- Main pivot of a window operator: holds a toothed arm on a carrier arm and lets it turn.
- Datum: the pivot's axis, z 0 on the carrier's top face.
- Carrier: 3 mm steel, with a 7 mm hole countersunk to 9 mm on its underside. That underside slides, so it must stay flush.
- On the carrier lie a shim, 10 × 16 × 0.5 mm, and the toothed arm, 3 mm thick with a 10 mm hole. The arm reaches 137 mm from the pivot and should not droop.
- A gear wheel of 34.3 mm diameter turns 28 mm away, from z 4.1 upwards.
- Side load: up to 3.5 kN at mid-thickness of the arm.
- Greased, but exposed to damp when the window is open.
- 100,000 a year.

A shoulder rivet does this in one piece: the shoulder is the bearing and the tail is the fixing.

The shoulder is 9.85 mm in diameter and 3.7 mm long. That covers shim and arm with 0.2 mm to spare, so setting the tail cannot clamp the arm. The 7 mm tail fills the countersink and ends flush.

The side load acts 2 mm above the carrier. It shears the tail with 3.5 kN / 38.5 mm² = 91 MPa and bends it with about 210 MPa.

The head is 18.5 mm across and 2 mm high. Between its rim and the shim, 0.2 mm of float lets the arm's far end move only about 1.6 mm. The head still passes the gear wheel with 1.6 mm of room.

It is cold-headed from C10C, soft enough to set, and brass plated against damp before riveting.

The part in CadQuery (millimetres):

```python
"""Pivot rivet."""

import cadquery as cq

ARM_T = 3
SHIM_T, PIVOT_PLAY = 0.5, 0.15  # paint and the quench take up to 0.1 of the play
PIVOT_FLOAT = 0.2
PIVOT = (10, 7, 9)
PIVOT_HEAD_D = 18.5
PIVOT_HEAD_H = 2


def outline(corners):
    points = [corner[:2] for corner in corners]
    sketch = cq.Sketch().polygon(points + points[:1])
    for x, y, radius in corners:
        if radius:
            sketch = sketch.vertices(cq.selectors.NearestToPointSelector((x, y, 0))).fillet(radius).reset()
    return sketch


def turned(profile):
    """A round piece from its (radius, z, fillet) corners."""
    return cq.Workplane("XZ").placeSketch(outline(profile)).revolve(360, (0, 0, 0), (0, 1, 0))


def rivet_profile(rivet, held, free, head, peened=True):
    """A shoulder rivet that stands on z = 0, with its tail in a strip held thick, and room for a shim and free more under its head."""
    shoulder, tail, sink = (rivet[0] - PIVOT_PLAY) / 2, rivet[1] / 2, rivet[2] / 2
    cone, under = sink - tail, SHIM_T + free
    if peened:
        end = [(0, -held, 0), (sink, -held, 0), (tail, cone - held, 0)]
    else:
        tail, volume = tail - 0.05, tail**2 * (held - cone) + cone * (sink**2 + sink * tail + tail**2) / 3
        end = [(0, -volume / tail**2, 0), (tail, -volume / tail**2, 0.3)]
    return end + [(tail, 0, 0), (shoulder, 0, 0), (shoulder, under, 0)] + [(r, under + z, edge) for r, z, edge in head]


peened = True

r = PIVOT_HEAD_D / 2
head = [(r, 0, 0.2), (r, 1.2, 0.7), (r / 2, PIVOT_HEAD_H, 20), (0, PIVOT_HEAD_H, 0)]

result = turned(rivet_profile(PIVOT, ARM_T, ARM_T + PIVOT_FLOAT, head, peened))
```
